The upper half of a toy dog's front paw hides a wheel drive that comes down out of the leg. It is slipped over the drive from above, before the leg is closed.

Datum: the seam with the sole, z up; x toward the toes, y sideways from the wheel's middle.
- The leg ends at z 8.55.
- The drive passing through the top fills x -10.1 to 14.2 within y ±5.3, and x -6.7 to 11.9 from y -6.4 to 9.9. Two 4.2 mm pegs at x 7 reach y ±10.3.
- The axle's pegs, 4.2 mm across, lie at x 4, z -1.95, and end at y ±12.3. The sole holds them from below.
- The sole takes 2 x 6 mm screws from below, at (-2.5, -9) and (15.5, 9), through 1.6 mm.
- A forced leg puts about 7 N on the paw.
- The same piece serves left and right: 400,000 a year.

The drive decides the opening. It is 25 x 11.4 mm for the body, widened to y -6.6 and 10.6 where the motor and gears pass, with a notch for the remaining peg. The drive's shape is the same in both legs, so one mould serves left and right.

The paw hangs on the axle's pegs. Two ribs, 3.6 mm wide, come down from the top and stop 0.1 mm above the pegs, while the sole holds them from below. This fixes its height without more screws.

It is moulded ABS with 1.6 mm walls. The outline, 40.5 mm long, is made of arcs that meet in valleys and read as three toes. The top is at z 8.35, 0.2 mm below the leg. Two posts, 4.2 mm across, end at the seam, with 1.5 mm holes 5.2 mm deep; the screws reach 4.4 mm in.

The part in build123d (millimetres):

```python
"""Front paw."""

import math
from collections import namedtuple
from build123d import *

DRAFT, HOLE_DRAFT = 1, 0.6
GAP = 0.1
LEAD_IN = 0.3
Screw = namedtuple("Screw", "d length head high pilot boss floor")
SMALL = Screw(2, 6, 3.8, 1.66, 1.5, 4.2, 1.6)       # thread-forming pan heads
SPIGOT = 0.8                     # a post stands this deep in the screw tube that faces it
Paw = namedtuple("Paw", "outline top sole round screws")              # half outline: toe, valley, toe, valley, heel
FRONT_PAW = Paw(((26, 0), (21.5, 7), (17.5, 14.6), (6.5, 14.4), (-14.5, 0)), 48.7, 65.4, 4.6, ((-2.5, 9), (15.5, -9)))
PAW_WALL = 1.6
WHEEL_AT, WHEEL_FIRST_AT = (59, 4), (42.5, 7)
DRIVE_PEG = 4.2
DRIVE_PEG_END = 10.3
AXLE_PEG_END = 12.3


def tan(degrees):
    return math.tan(math.radians(degrees))


def both(half, middle=0):
    return middle - half, middle + half


def drafted(x, y, z, axis, draft=DRAFT, corner=0):
    """A block that has its sizes at the first coordinate on that axis, and grows by the draft toward the second."""
    spans, k = (x, y, z), "XYZ".index(axis)
    across, up = spans[(k + 1) % 3], spans[(k + 2) % 3]
    ends = []
    for at, grow in zip(spans[k], (0, abs(spans[k][1] - spans[k][0]) * tan(draft))):
        origin = [at if i == k else sum(span) / 2 for i, span in enumerate(spans)]
        plane = Plane(origin, [i == (k + 1) % 3 for i in range(3)], [i == k for i in range(3)])
        wire = Wire.make_rect(abs(across[1] - across[0]) + 2 * grow, abs(up[1] - up[0]) + 2 * grow)
        ends.append(plane * (wire.fillet_2d(corner + grow, wire.vertices()) if corner else wire))
    return Solid.make_loft(ends, ruled=True)


def turned(profile, at=Plane.XY):
    """The polygon of (radius, height) revolved about the plane's normal."""
    face = Face(Wire.make_polygon([(r, 0, z) for r, z in profile]))
    return at * Solid.revolve(face, 360, Axis.Z).rotate(Axis.Z, -100)


def pin(at, d, z0, z1, draft=DRAFT, lead=0):
    """Round, d across at z0 and growing by the draft toward z1; lead breaks the edge at z0."""
    step, end = math.copysign(lead, z1 - z0), d / 2 + abs(z1 - z0) * tan(draft)
    start = [(d / 2 - lead, z0), (d / 2, z0 + step)] if lead else [(d / 2, z0)]
    return turned([(0, z0), *start, (end, z1), (0, z1)], at)


def bore(at, d, z0, z1, lead=LEAD_IN, draft=0):
    """A hole, d across at its end z1, with a lead-in at its mouth z0."""
    step, r = math.copysign(1, z1 - z0), d / 2 + (abs(z1 - z0) - lead) * tan(draft)
    mouth = [(r + lead, z0 - step * GAP), (r + lead, z0), (r, z0 + step * lead)]
    return turned([(0, z0 - step * GAP), *mouth, (d / 2, z1), (0, z1)], at)


def pilot(at, screw, depth=None):
    """The hole that a screw cuts its thread in. The plane lies on its mouth and looks toward the screw's head."""
    return bore(at, screw.pilot, 0, -(depth or screw.length - screw.floor + 0.8), 0.2, HOLE_DRAFT)


def spot(x, y, z=0, way=(0, 0, 1)):
    return Plane((x, y, z), z_dir=way)


def post(at, screw, length, depth=None):
    return pin(at, screw.boss, 0, -length, lead=0.2) - pilot(at, screw, depth)


def tube(at, screw, length, spigot=SPIGOT):
    """The sunk seat of a screw's head, which takes the end of the post."""
    return pin(at, screw.head + 2.4, -spigot, length)


def tube_hole(at, screw, length, spigot=SPIGOT, play=0.2):
    tools = [pin(at, screw.head + 0.4, screw.floor, length), pin(at, screw.d + play, -GAP, screw.floor + GAP, 0)]
    return tools + [pin(at, screw.boss + GAP, 0, -spigot - GAP, 3)] * bool(spigot)


def mirrored(half):
    """A closed outline from its half, which starts and ends on the first axis."""
    return list(half) + [(a, -b) for a, b in half[-2:0:-1]]


def outline(half, z, inset=0, lobed=False):
    """The wire of a symmetric outline at height z: one spline, or arcs from valley to valley."""
    length, middle = (half[0][0] - half[-1][0]) / 2, (half[0][0] + half[-1][0]) / 2
    width = max(b for _, b in half)
    points = [Vector(middle + (a - middle) * (1 - inset / length), b * (1 - inset / width), z) for a, b in mirrored(half)]
    if lobed:
        return Wire([Edge.make_three_point_arc(points[k - 1], points[k], points[k + 1]) for k in range(0, len(points), 2)])
    steps, plain = [0], mirrored(half)
    for a, b in zip(plain, plain[1:] + plain[:1]):
        steps.append(steps[-1] + math.dist(a, b))
    return Wire([Edge.make_spline(points, periodic=True, parameters=steps)])


def pillow(half, high, edge, inset=0, lobed=False):
    """The outline on z = 0, rounded over to a flat at that height, which is smaller by edge all round."""
    turns = [math.radians(a) for a in range(6, 87, 10)]
    rise = [(math.sin(t) - math.sin(turns[0])) / (math.sin(turns[-1]) - math.sin(turns[0])) for t in turns]
    run = [(math.cos(turns[0]) - math.cos(t)) / (math.cos(turns[0]) - math.cos(turns[-1])) for t in turns]
    return Solid.make_loft([outline(half, high * up, inset + edge * out, lobed) for up, out in zip(rise, run)])


def plate(half, z0, z1, inset=0, draft=DRAFT, lobed=False):
    """The outline at z0, growing by the draft toward z1."""
    far = inset - abs(z1 - z0) * tan(draft)
    return Solid.make_loft([outline(half, z0, inset, lobed), outline(half, z1, far, lobed)], ruled=True)


def clipped(solids, room):
    """Bosses and ribs, cut off inside the wall that they stand on."""
    return [part for solid in solids for part in (solid & room).solids()]


def paw_seam(paw):
    return (paw.top + paw.sole) / 2


def paw_half(paw, side, wall=0):
    high = (paw.sole - paw.top) / 2
    past = 0.3 * bool(wall)
    return pillow(paw.outline, side * (high - wall + past), paw.round - wall / 2, wall, True).moved(Pos(0, 0, -side * past))


def paw_seats(paw):
    return [spot(x, -y, 0, (0, 0, -1)) for x, y in paw.screws]


def paw_shell(paw, side, fittings=(), cuts=(), outside=()):
    with BuildPart() as shell:
        add([paw_half(paw, side), *outside])
        add(paw_half(paw, side, PAW_WALL), mode=Mode.SUBTRACT)
        inside = paw_half(paw, side, PAW_WALL / 2) + plate(paw.outline, 0, -side * 6, PAW_WALL + 0.3, 0, True)
        bosses = [post(at, SMALL, 10) if side > 0 else tube(at, SMALL, 10) for at in paw_seats(paw)]
        add(clipped([*fittings, *bosses], inside))
        holes = [tool for at in paw_seats(paw) for tool in tube_hole(at, SMALL, 12) if side < 0]
        add([*cuts, *holes], mode=Mode.SUBTRACT)
    return shell.part


deck = paw_seam(FRONT_PAW) - FRONT_PAW.top
on_axle = paw_seam(FRONT_PAW) - WHEEL_AT[0] + DRIVE_PEG / 2 + GAP
ribs = [drafted(both(1.8, WHEEL_AT[1]), (s * (AXLE_PEG_END - 1.3), s * (AXLE_PEG_END + 3)), (on_axle, deck), "Z", HOLE_DRAFT) for s in (1, -1)]
opening = [drafted((-10.6, 14.4), both(5.7), (deck - 3.5, deck + 1), "Z", corner=0.8),
           drafted((-7.2, 12.2), (-6.6, DRIVE_PEG_END + 0.3), (deck - 3.5, deck + 1), "Z", corner=0.8),
           drafted(both(2.6, WHEEL_FIRST_AT[1]), (0, -DRIVE_PEG_END - 0.3), (deck - 3.5, deck + 1), "Z", corner=0.8)]

result = paw_shell(FRONT_PAW, 1, ribs, opening)
```
